A combat robot's beater has two hard steel bars that whirl round a hexagon shaft. Three carriers join them to it.
- Shaft: 12.7 across flats. It must stay removable, and its play must be taken up.
- Bars: 178 long, 25.4 wide, 12.7 thick, on opposite sides, with inner faces 43.3 from the shaft's axis. They are wear steel and are welded to the carriers.
- Carriers stand at both ends of the bars and in the middle.
- Speed 10,800 rpm. Each bar pulls outward with 29 kN, of which the middle carrier takes about 18 kN. Hits come on top.
- A hexagon key must reach any screw between the bars.
- Dimensions in mm; three a year, all alike.

The arm's section carries the bars, so it is as wide as they are: 25.4 mm, cut from 19.05 mm plate. The 18 kN at the middle carrier gives 37 N/mm², which leaves a large reserve for hits. The plate is S355, because it has to be welded to hard wear steel. The laser cuts the outline.

The arms end square, 43.3 mm from the axis, where the bars are laid on. Round the shaft the carrier widens to a disc of 24.5 mm radius, and 12 mm fillets lead the arms into it, so that there is no sharp corner at the root.

The hexagon is broached to 12.8 mm and slides on the shaft. An M6 thread runs in from the rim, square to one of the flats and 60 degrees from the nearer arm. Its set screw takes up the play and comes out again to free the shaft.

The part in CadQuery (millimetres):

```python
"""Carrier."""

import math

import cadquery as cq

HEX = 12.7  # 1/2 in hexagon shafting
HEX_BORE = HEX + 0.1
BAR_W = 25.4
BAR_T = 12.7
BAR_R = 56
CARRIER_T, CARRIER_R, CARRIER_FILLET = 19.05, 24.5, 12
CARRIER_SCREW_ANGLE = 330


def polar(radius, degrees):
    angle = math.radians(degrees)
    return cq.Vector(radius * math.cos(angle), radius * math.sin(angle), 0)


def hex_prism(flats, length):
    return cq.Workplane("XY").polygon(6, flats / math.cos(math.radians(30))).extrude(length)


def carrier_body():
    bar = cq.Workplane("XY").rect(BAR_W, 2 * (BAR_R - BAR_T)).extrude(CARRIER_T)
    return (
        cq.Workplane("XY")
        .circle(CARRIER_R)
        .extrude(CARRIER_T)
        .union(bar)
        .edges("|Z")
        .filter(lambda e: abs(e.Center().y) < CARRIER_R and abs(e.Center().x) < BAR_W / 2 + 1)
        .fillet(CARRIER_FILLET)
    )


part = carrier_body().cut(hex_prism(HEX_BORE, CARRIER_T))

screw_plane = cq.Plane(
    origin=polar(CARRIER_R, CARRIER_SCREW_ANGLE) + cq.Vector(0, 0, CARRIER_T / 2),
    xDir=(0, 0, 1),
    normal=polar(1, CARRIER_SCREW_ANGLE),
)
screw_hole = cq.Workplane(screw_plane).circle(6 / 2).extrude(-CARRIER_R)

result = part.cut(screw_hole)
```
